This is the beam of a drone's folding arm, 400 a year. Measure from the fold's pivot outward.

The root is bonded in a 25.1 mm socket with its floor at 12 mm and its mouth at 60 mm. A horizontal 5.96 mm pin crosses it at 52 mm and must alone set the arm's length. The tip enters a 25.05 mm clamp from 358 mm to a stop at 395 mm, and a vertical M3 screw enters at 388 mm. The motor's axis is at 440 mm; the motor stands on some arms and hangs from others, so the screw comes from below or above.

Peak thrust is 46 N. The rotor hovers at 39 to 53 turns a second, and the arm's first bending mode must stay out of that band. Two 3.2 mm power leads and a signal pair run inside. Weight counts.

The sockets fix the outside at 25 mm, which leaves wall, material and holes. I choose drawn 7075 tube with a 0.6 mm wall, sawn to 382 mm. It runs from 13 to 395 mm, so it stops 1 mm short of the root socket's floor and the pin alone places it.

At the socket's mouth the moment is 46 N x 380 mm = 17.5 N m. Over a section modulus of 274 mm³ that is 64 MPa, so strength does not set the wall; vibration does. I estimate the first mode at 32 to 36 Hz, below hover and still to be tested. A 1 mm wall would be 1.59 times as stiff and bring it to roughly 40 to 45 Hz, inside the band.

The pin's hole is 6.1 mm and lies on the sides, near the neutral axis for thrust. The 3.1 mm hole near the tip goes through top and bottom, so one tube serves both motor positions.

CAD program (FreeCAD, mm):

```python
"""Folding tube. z runs outward from its root end, which lies 13 mm from the fold's pivot; x stands upright."""

import FreeCAD as App
import Part
from FreeCAD import Vector

MOTOR_R = 480
TUBE_D = 25
END_GAP = 1  # a bonded tube stops short of its socket's floor, so its cross pin alone places it
ARM_WALL = 0.6
M3_CLOSE = 3.1
PIVOT_R = 40
SLEEVE_FLOOR = 12
LOCK_AT = 52
STUD_CLEAR_D = 6.1  # the tube's hole; the sleeve's is reamed
TUBE_END = -45
KEY_X = -52  # a screw through collar and tube keeps the motor upright


def tube(d, wall, length):
    return Part.makeCylinder(d / 2, length).cut(Part.makeCylinder(d / 2 - wall, length))


FOLDING_TUBE_START = SLEEVE_FLOOR + END_GAP
FOLDING_TUBE_L = MOTOR_R + TUBE_END - PIVOT_R - FOLDING_TUBE_START
FOLDING_TUBE_HOLE = FOLDING_TUBE_L + KEY_X - TUBE_END

arm = tube(TUBE_D, ARM_WALL, FOLDING_TUBE_L)
arm = arm.cut(Part.makeCylinder(
    STUD_CLEAR_D / 2, 2 * TUBE_D, Vector(0, -TUBE_D, LOCK_AT - FOLDING_TUBE_START), Vector(0, 1, 0)))
arm = arm.cut(Part.makeCylinder(
    M3_CLOSE / 2, 2 * TUBE_D, Vector(-TUBE_D, 0, FOLDING_TUBE_HOLE), Vector(1, 0, 0)))

result = arm
Part.show(result)
```
